Under a drone, a camera of up to 1.4 kg rests on eight rubber balls. This flat piece carries the balls and is itself held on two rails. Datum: its middle, x across the rails, y forward.

- Rail clips below: M3 bolts at (±40, ±9). The clips support it out to y = ±14.
- Balls above: 8 mm necks, pushed through the piece at x = ±46, y = ±26 and ±46.
- Four 6 mm posts come down from a second plate on top of the balls, at (±14, ±26), and carry the camera below. They swing up to 4 mm and must never touch.
- Behind, the rails' rubber mounts begin at y = -56.

A hard landing loads the balls with 100 N in all. 100 a year.

The posts need a way through, and the balls lie far out from the clips, so this becomes a frame. I rout it from 2 mm phenolic laminate, 110 mm square with 9 mm corners. Its rear edge stays 1 mm clear of the rubber mounts.

The window is 44 x 72 mm. It leaves the posts 5 mm across the rails and 7 mm along them, more than their 4 mm swing.

The frame's sides are 33 mm wide and stand out beyond the clips. In a hard landing each ball pushes with 12.5 N, at 12 and 32 mm past the clip's end. Together that is 0.55 N m, and the strip sees 550 / 22 = 25 MPa. The laminate breaks at about 100, so 2 mm is enough.

The ball holes are 8 mm, to fit the necks, and the bolt holes 3.4 mm. The whole piece is one outline with holes, cut from one side.

The model, in build123d:

```python
"""Camera plate."""

from build123d import *

sheet_t = 2
m3_clear = 3.4
rail_pitch = 60
clip_bolt = (10, 9)
camera_plate_size = (110, 110)
camera_window = (44, 72)
camera_dampers = [(x, way * y) for x in (-46, 46) for y in (26, 46) for way in (1, -1)]
camera_damper = (8, 12, 2, 18, 14)  # neck, lip, lip's height, ball, gap
clip_holes = [(x * (rail_pitch / 2 + clip_bolt[0]), y * clip_bolt[1]) for x in (1, -1) for y in (1, -1)]


def sheet(outline, t, holes, windows=()):
    """A flat piece: holes as (diameter, points), windows as (shape, points)."""
    with BuildPart() as part:
        with BuildSketch():
            add(outline)
            for d, points in holes:
                with Locations(*points):
                    Circle(d / 2, mode=Mode.SUBTRACT)
            for shape, points in windows:
                with Locations(*points):
                    add(shape, mode=Mode.SUBTRACT)
        extrude(amount=t)
    return part.part


holes = [(m3_clear, clip_holes), (camera_damper[0], camera_dampers)]

result = sheet(RectangleRounded(*camera_plate_size, 9), sheet_t, holes, [(RectangleRounded(*camera_window, 8), [(0, 0)])])
```
